Please design the runner on which a mobile robot's battery slides in from the rear. Two of them support the pack, and they also stop it where its connector is fully home.

All positions are behind the wheel axle or above the floor. The floor plate's top is at 31 mm and its rear edge at 417 mm. The pack is a steel case of 10 kg, 244 mm wide and 160 mm long. Home, its front face stands at 255 mm and its underside at 46 mm, which lets it pass over the rear bumper, whose top is at 44 mm. A motor driver's case ends at 240 mm, just ahead of the runner. The runners stand 88 mm either side of the centreline.

Fitters shove the pack in by hand; allow 300 N on one stop, at any height it offers. Dry, dusty halls. Quantity: 400 a year.

One plate on edge can be both rail and stop, so the runner is a single laser-cut profile in 6 mm S235, welded to the floor plate. It rises 15 mm, from the plate to the pack's underside.

At the rear the top edge falls 6 mm over the last 20 mm, down to 40 mm. The pack comes in over the bumper at nearly the same height, and this ramp keeps its edge from catching. With a fall of only 2 mm the low end would be at 44 mm, level with the bumper's top, and a pack that slides over the bumper and dips even 1 mm would butt against the runner's end. At 40 mm the pack's edge has 4 mm to dip. The runner ends at 410 mm, inside the floor plate's edge.

At the front a nose stands 40 mm above the rail, with its upright face at 255 mm. It is 13 mm long at the root and 8 mm at the top, and its foot begins at 242 mm, 2 mm clear of the driver. A 300 N shove at the very top gives 300 × 40 / (6 × 13² / 6) = 71 MPa at the root, so one nose can take it alone.

The model, in FreeCAD:

```python
"""Battery runner, drawn lying on its side: x runs rearward from the wheel axle, y up from the floor, and z through the plate."""

import FreeCAD as App
import Part
from FreeCAD import Vector

SKIRT_Z = 26
NOTCH_Z = 46
BASE_T = 5
FLOOR_Z = SKIRT_Z + BASE_T
BAY_T = 6
BATTERY = (244, 160, 138)
BATTERY_Y = 335
BATTERY_Z = NOTCH_Z

front, rear = [BATTERY_Y + s * BATTERY[1] / 2 for s in (-1, 1)]

# a ramp leads the pack in, and the nose stops it
points = [
    Vector(front - 13, FLOOR_Z, 0),
    Vector(rear - 5, FLOOR_Z, 0),
    Vector(rear - 5, BATTERY_Z - 6, 0),
    Vector(rear - 25, BATTERY_Z, 0),
    Vector(front, BATTERY_Z, 0),
    Vector(front, BATTERY_Z + 40, 0),
    Vector(front - 8, BATTERY_Z + 40, 0),
    Vector(front - 13, BATTERY_Z, 0),
]
profile = Part.Face(Part.makePolygon(points + points[:1]))
part = profile.extrude(Vector(0, 0, BAY_T))

result = part
Part.show(result)
```
